- Centres a motor in an aluminium wall, so that its pinion meshes correctly.
- Datum: the motor's mounting face, which bears on the wall.
- Motor pilot: 19.05 mm across, 2.5 mm high.
- Wall: 3.175 mm thick, bored 22.24 mm, with a recess 26 mm across and 1.3 mm deep on the motor's side.
- The pinion is 21.25 mm across and starts 7.0 mm from the datum. It stays on the motor when that is pulled out, and the bush comes out too.
- The two screws must clamp the motor to the wall itself.
- Customers change motors by hand; 400 a year.

The pinion is wider than the pilot, so the wall's bore must be wider still, and this ring fills the difference. It is 22.2 mm outside and 19.1 mm inside. The two clearances add to 0.09 mm, so the motor can sit at most 0.045 mm off centre.

A flange 25.4 mm across stops it from slipping through the wall. At 0.8 mm thick it has 0.5 mm of play in the 1.3 mm recess, so the screws pull the motor against the wall and never against the bush.

The body is 5 mm long. That covers the pilot and the wall, and ends at least 1.5 mm short of the turning pinion. Brass slides in aluminium without seizing and machines fast. Bore and seat are turned in one chucking, since any offset between them goes straight into the mesh. The bore is chamfered 0.3 mm at both ends for fitting by hand.

The model, in CadQuery:

```python
"""Pilot bush."""

import cadquery as cq

LEAD_IN = 0.3
BUSH_BORE, BUSH_D, BUSH_L, BUSH_FLANGE_D, BUSH_FLANGE = 19.1, 22.2, 5, 25.4, 0.8

# The half section, from (radius, z) corners.
PILOT_BUSH_OUTLINE = [
    (BUSH_BORE / 2, LEAD_IN), (BUSH_BORE / 2 + LEAD_IN, 0), (BUSH_FLANGE_D / 2 - 0.2, 0), (BUSH_FLANGE_D / 2, 0.2), (BUSH_FLANGE_D / 2, BUSH_FLANGE), (BUSH_D / 2, BUSH_FLANGE),
    (BUSH_D / 2, BUSH_L - LEAD_IN), (BUSH_D / 2 - LEAD_IN, BUSH_L), (BUSH_BORE / 2 + LEAD_IN, BUSH_L), (BUSH_BORE / 2, BUSH_L - LEAD_IN)]

result = (
    cq.Workplane("XZ")
    .polyline(PILOT_BUSH_OUTLINE)
    .close()
    .revolve(360, (0, 0, 0), (0, 1, 0))
)
```
